This shaft holds the spinning bell of a drone's lift motor to its stationary core. From the lower bearing's underside at z = 0, two 12 x 24 x 6 bearings sit at 0 to 6 and 23.5 to 29.5; the bell's 12 mm bore runs from 29.5 to 39, and the propeller hub above it has a 15.5 mm bore to be centred. Lift of up to 150 N pulls the bell upward and must end on the lower bearing's underside, while torque goes from bell to hub by other screws. It turns at up to 4,400 rpm in chemical mist. The bearings go on from below, and a dealer must be able to take the motor apart. Below z = 0 there is 9 mm before the wiring; 4,000 a year.

Both bearings, the bell and the hub must run on one axis, so I turn the shaft from 303 stainless, which resists the mist without a coating that would spoil the fits.

The body is 12 mm for the bearings. Through the bell it grows to 12.04 for a press fit, with a short taper to start it. A head 15.46 mm across and 3 high lies on the bell: it takes the lift, and its rim centres the propeller hub.

At the other end a groove 11.5 mm across and 1.1 wide lies right under the lower bearing. Its circlip passes the lift to the bearing and comes off with pliers. The stress there is 150 N / 104 mm² = 1.4 MPa, so the bearings set the diameter, not strength. The shaft ends 3.5 mm below the bearing, with a chamfer to lead it in.

The model, in CadQuery:

```python
"""Motor shaft, upright on z. The lower bearing's underside, the brief's z = 0, lies at z = 22 here."""

import cadquery as cq

POD_TOP = 22
CARRIER_TOP = 51.5
BEARING_BORE = 12
BEARING_D = 24
BEARING_W = 6
BEARING_Z = (POD_TOP, CARRIER_TOP - BEARING_W)
BELL_TOP = 61
SHAFT_END = 18.5
SHAFT_HEAD_D = 15.46
SHAFT_HEAD_H = 3
SHAFT_PRESS = 0.04
CIRCLIP_D = 11.5
CIRCLIP_GROOVE_W = 1.1


def turned(profile):
    """Feature: a profile of (diameter, place along the axis) revolved about z."""
    points = [(d / 2, h) for d, h in profile]
    return cq.Workplane("XZ").polyline(points).close().revolve(360, (0, 0, 0), (0, 1, 0))


def shaft_outside():
    d, top = BEARING_BORE, BELL_TOP + SHAFT_HEAD_H
    return [(d - 1, SHAFT_END), (d, SHAFT_END + 0.5), (d, CARRIER_TOP), (d + SHAFT_PRESS, CARRIER_TOP + 0.5), (d + SHAFT_PRESS, BELL_TOP), (SHAFT_HEAD_D, BELL_TOP),
            (SHAFT_HEAD_D, top - 0.5), (SHAFT_HEAD_D - 1, top)]


shaft = turned([(0, SHAFT_END), *shaft_outside(), (0, BELL_TOP + SHAFT_HEAD_H)])
z0, z1 = BEARING_Z[0] - CIRCLIP_GROOVE_W, BEARING_Z[0]
shaft = shaft.cut(turned([(CIRCLIP_D, z0), (BEARING_D, z0), (BEARING_D, z1), (CIRCLIP_D, z1)]))  # groove for DIN 471 12 x 1

result = shaft
```
